When a controller's tongue is pushed into a toy car's stern, this piece has to pass the motion on to two arms far forward. Distances run ahead from the stern. The tongue, 24 x 12 mm, meets the piece at 21 mm and stops at 30.7. The arms' upright 5 mm pins stand at 198.2, 39.4 mm to each side of the middle, and must move 9.7 mm forward together while wandering 0.6 sideways. On the way lie a body wall at 185 with an opening 12.5 mm wide and 3.6 high, level with the tongue's lower edge, and a rib at 81 with an opening 3.5 high. A return spring, 7 mm across in 0.6 wire and 25 long, bears on that rib and pushes back with up to 12 N.

The push has to travel 177 mm through low openings, so the piece is a flat bar 12 mm wide and 3 thick. At the front it widens to a crossbar with a slot for each arm's pin. The slots are 5.25 mm wide and run sideways, which allows the pins' wander. I mould it in acetal because it slides on ABS without grease.

At the rear a plate stands up 9 mm with a rib behind it, so the tongue meets a broad face instead of a 3 mm edge. Shoulders on both sides of the body wall limit the stroke.

The spring lies in a window in the bar, held by a short and a long spigot, so bar and spring go in as one. The spigots are 4.4 x 3 mm, 5.3 across the corners, and fit the coil's 5.8 mm inside. The 2.3 mm strips beside the window carry 12 N at under 1 MPa. Long hollows 1.4 mm deep even out the thickness.

CAD program (OpenSCAD, mm):

```openscad
// Fold slider. x is the car's left, y runs to the tail and z is up.
// The stern lies at y = 61, so the rib 81 mm ahead of it is at y = -20.

$fn = 96;
eps = 0.01;

WALL = 1.6;
THIN = 1.5;
DRAFT = 1;
SKIN_DRAFT = 2;
WAIST_Y = -124;
PIVOT = [20, -142];
FOLD = 28;
LEVER = 20;
LEVER_PIN = 5;
FOLD_STROKE = 2 * LEVER * sin(FOLD / 2);
LEVER_AT = [PIVOT[0] + LEVER * cos(FOLD / 2), PIVOT[1] + FOLD_STROKE / 2];
SLIDER_Z = -23.6;
SLIDER_T = 3;
SLIDER_HALF = 6;
SLIDER_END = 40;
SPRING_Y = -20;
FOLD_SPRING_D = 7;
FOLD_SPRING_L = 25;
SPRING_SPIGOTS = [2.5, 17];
SPRING_SPARE = 0.5;  // the spring is captive in the slider, and the body's rib takes up the spare
DOCK_ROOF = -10.5;

top = SLIDER_Z + SLIDER_T;
x = LEVER_AT[0];
y = LEVER_AT[1];
stop = WAIST_Y + WALL + 0.25 + FOLD_STROKE;
seat_y = SPRING_Y + FOLD_SPRING_L;
front = SPRING_Y - SPRING_SPARE;
short = SPRING_SPIGOTS[0];
long = SPRING_SPIGOTS[1];

module rect(u0, u1, v0, v1) {
    translate([u0, v0]) square([u1 - u0, v1 - v0]);
}

module rounded_rect(u0, u1, v0, v1, radius) {
    offset(r = radius) offset(delta = -radius) rect(u0, u1, v0, v1);
}

module slot(a, b, width) {
    hull() for (p = [a, b]) translate(p) circle(d = width);
}

// The convex sketch extruded from start to end, narrowing by the draft angle.
module pad(start, end, angle = DRAFT) {
    way = sign(end - start);
    hull() {
        translate([0, 0, min(start, start + way * eps)])
            linear_extrude(eps) children();
        translate([0, 0, min(end, end - way * eps)])
            linear_extrude(eps) offset(delta = -abs(end - start) * tan(angle)) children();
    }
}

// Cutter right through the slider's thickness.
module through() {
    translate([0, 0, SLIDER_Z - eps]) linear_extrude(SLIDER_T + 2 * eps) children();
}

module plate() {
    // bar
    pad(SLIDER_Z, top) rect(-SLIDER_HALF, SLIDER_HALF, y, SLIDER_END);
    // stops, with their slanted sides meeting inside the bar
    pad(SLIDER_Z, top)
        polygon([[-SLIDER_HALF - 3, stop], [SLIDER_HALF + 3, stop], [SLIDER_HALF + 3, stop + 3],
                 [0, stop + 4 + SLIDER_HALF / 3], [-SLIDER_HALF - 3, stop + 3]]);
    // crosspiece to the levers
    pad(SLIDER_Z, top)
        polygon([[-x - 4, y - 5.6], [x + 4, y - 5.6], [x + 4, y + 5.6],
                 [14, WAIST_Y + 0.1], [-14, WAIST_Y + 0.1], [-x - 4, y + 5.6]]);
}

module tongue() {
    pad(top - eps, DOCK_ROOF - 1)
        rect(-SLIDER_HALF + 0.2, SLIDER_HALF - 0.2, SLIDER_END - 2.2, SLIDER_END - 0.1);  // the tongue pushes here
    translate([-0.7, 0, 0]) rotate([90, 0, 90]) linear_extrude(1.4)
        polygon([[SLIDER_END - 10, top - eps], [SLIDER_END - 1.5, top - eps],
                 [SLIDER_END - 1.5, DOCK_ROOF - 1.5], [SLIDER_END - 10, top]]);
}

module spigots() {
    polygon([[-2.2, front - 1], [2.2, front - 1], [2.2, front + 0.6],
             [0.8, front + short], [-0.8, front + short], [-2.2, front + 0.6]]);
    rounded_rect(-2.2, 2.2, seat_y - long, seat_y + 2, 1.5);
}

difference() {
    union() {
        plate();
        tongue();
    }

    // lever slots
    for (way = [1, -1])
        through() slot([way * (x - 0.4), y], [way * (x + 8), y], LEVER_PIN + 0.25);

    // spring window
    through() difference() {
        rect(-FOLD_SPRING_D / 2 - 0.2, FOLD_SPRING_D / 2 + 0.2, front, seat_y);
        spigots();
    }

    // cored out
    for (span = [[WAIST_Y, front - 3], [seat_y + 3, SLIDER_END - 11]])
        pad(top + eps, SLIDER_Z + WALL, SKIN_DRAFT)
            rounded_rect(THIN - SLIDER_HALF, SLIDER_HALF - THIN, span[0], span[1], 1);
}
```
